- Mounts a small servo motor in a robot's forearm and lets its toothed belt be tightened.
- Datum: the motor's axis on the forearm's machined face. x points to the driven pulley, 165.75 mm away.
- Motor: 40 mm square, 54 mm over its corners, hanging through a 56 mm hole below the face. Pilot 30 mm across and 2.5 mm high. Four 4.5 mm flange holes on a 46 mm circle, at 45°, with screws from the motor's side.
- Forearm: M4 threads at (36, -16), (36, 16) and (58, 0).
- Pulley: starts 14 mm above the face.
- Room: 29 mm around the motor's axis. One wall closes to 23 mm from the x axis at x = 44.
- Load: 148 N of belt pull at peak, plus pretension.
- Enclosed, dry.
- 400 per year.

The motor has to slide along the belt's line, and its screws come from below. A flat plate with threads and slots does both. It is laser-cut from 5 mm S235 and tapped. In steel, 5 mm gives the four M4 motor screws enough thread, and it leaves 9 mm below the pulley.

Three slots, 4.5 mm wide with 3 mm of travel, lie over the forearm's threads. The motor is drawn back until the belt is tight, and then the screws are set. It can't use the whole slot: from the middle it moves 1.33 mm either way, not 1.5, before its flange meets the 56 mm hole. Drawn back that far it takes up 2.7 mm of the 405 mm belt, which covers the belt's length tolerance and stretch. All three are on the side toward the driven pulley, where the bay has room for them.

Round the motor the plate is a 54 mm disc. A tongue 44.4 mm wide runs on from it and tapers after x = 44, which keeps it off the closing wall. The 30.3 mm hole centres the motor on its pilot.

The model, in build123d:

```python
"""J5 motor plate."""

import math
from collections import namedtuple
from build123d import *

FORE_L = 575  # along J4 to the wrist centre
CLEAR = {3: 3.4, 4: 4.5, 5: 5.5, 6: 6.6, 8: 9, 10: 11, 12: 13.5, 14: 15.5, 16: 18}  # ISO 273
Holes = namedtuple("Holes", "face points d depth fine", defaults=[0])


def polar(r, angle, about=(0, 0)):
    return about[0] + r * math.cos(math.radians(angle)), about[1] + r * math.sin(math.radians(angle))


def circle_of(pcd, count, start=0, about=(0, 0)):
    return [polar(pcd / 2, start + 360 * k / count, about) for k in range(count)]


def places(holes, above=0):
    return [holes.face * Pos(x, y, above) for x, y in holes.points]


def shape(points):
    """A face through corners (x, y) or (x, y, radius)."""
    face = Face(Wire.make_polygon([p[:2] for p in points]))
    for x, y, radius in (p for p in points if len(p) > 2 and p[2]):
        face = face.fillet_2d(radius, [face.vertices().sort_by_distance((x, y, 0))[0]])
    return face if face.normal_at().Z > 0 else -face


def lobes(a, ra, b, rb, hollow=(0, 0)):
    """Two circles joined by tangents; hollow gives the left and the right one a concave radius."""
    a, b = Vector(*a), Vector(*b)
    span, way = (b - a).length, (b - a).normalized()
    sides = []
    for sign, big in zip((1, -1), hollow):
        across = way.rotate(Axis.Z, 90 * sign)
        if big:
            along = (span**2 + (big + ra) ** 2 - (big + rb) ** 2) / (2 * span)
            centre = a + way * along + across * math.sqrt((big + ra) ** 2 - along**2)
            p, q = a + (centre - a).normalized() * ra, b + (centre - b).normalized() * rb
            sides.append(Edge.make_three_point_arc(p, centre + ((p + q) / 2 - centre).normalized() * big, q))
        else:
            out = way * ((ra - rb) / span) + across * math.sqrt(1 - ((ra - rb) / span) ** 2)
            sides.append(Edge.make_line(a + out * ra, b + out * rb))
    ends = [Edge.make_three_point_arc(sides[0] @ t, tip, sides[1] @ t) for t, tip in ((0, a - way * ra), (1, b + way * rb))]
    face = Face(Wire(sides + ends))
    return face if face.normal_at().Z > 0 else -face


def prism(face, z0, z1):
    return Solid.extrude(Pos(0, 0, z0) * face, (0, 0, z1 - z0))


def sink(tool, holes):
    with Locations(*places(holes)):
        add(tool, mode=Mode.SUBTRACT)


def drilled(*patterns):
    for h in patterns:
        sink(prism(Face(Wire.make_circle(h.d / 2)), -h.depth, 0), h)


def disc(d, about=(0, 0)):
    return Pos(*about) * Face(Wire.make_circle(d / 2))


Servo = namedtuple("Servo", "side corner length flange pilot spigot pcd screw shaft reach key")
SERVO_S = Servo(40, 54, 116, 5, 30, 2.5, 46, 4, 8, 25, 3)  # J5
BELT_PITCH = 3
BELT_TEETH = 135
MOTOR_TEETH = 24
INPUT_TEETH = 25
BELT_SPAN = BELT_PITCH * (BELT_TEETH - (MOTOR_TEETH + INPUT_TEETH) / 2) / 2
PRONG_IN = 40
BAY_FLOOR = 54
BELT_SLOPE = 15.5
J5_MOTOR_AT = polar(BELT_SPAN, 180 - BELT_SLOPE, (FORE_L, 0))
J5_MOTOR = Pos(*J5_MOTOR_AT, BAY_FLOOR) * Rot(0, 0, -BELT_SLOPE)
J5_PLATE_T = 5
J5_PLATE_TAPS = Holes(J5_MOTOR, [(36, -16), (36, 16), (58, 0)], 4, BAY_FLOOR - PRONG_IN + 1)


def pierced(outline, *holes):
    """A flat with round holes, each (diameter, places)."""
    return outline - [disc(d, p) for d, points in holes for p in points]


def slot(at, d, travel):
    return lobes((at[0] - travel / 2, at[1]), d / 2, (at[0] + travel / 2, at[1]), d / 2)


def plate(flat, thickness):
    with BuildPart() as sheet:
        extrude(flat, amount=thickness, dir=(0, 0, 1))
    return sheet.part


J5_PLATE_HOLES = Holes(Pos(0, 0, J5_PLATE_T), circle_of(SERVO_S.pcd, 4, 45), SERVO_S.screw, J5_PLATE_T)


def j5_motor_plate_flat():
    """Its slots let the motor slide to tighten the belt."""
    outline = disc(54) + shape([(0, -22.2), (44, -22.2, 4), (68, -5, 5), (68, 5, 5), (44, 22.2, 4), (0, 22.2)])
    return pierced(outline, (SERVO_S.pilot + 0.3, [(0, 0)])) - [slot(p, CLEAR[4], 3) for p in J5_PLATE_TAPS.points]


with BuildPart() as sheet:
    add(plate(j5_motor_plate_flat(), J5_PLATE_T))
    drilled(J5_PLATE_HOLES)  # tapped M4

result = sheet.part
```
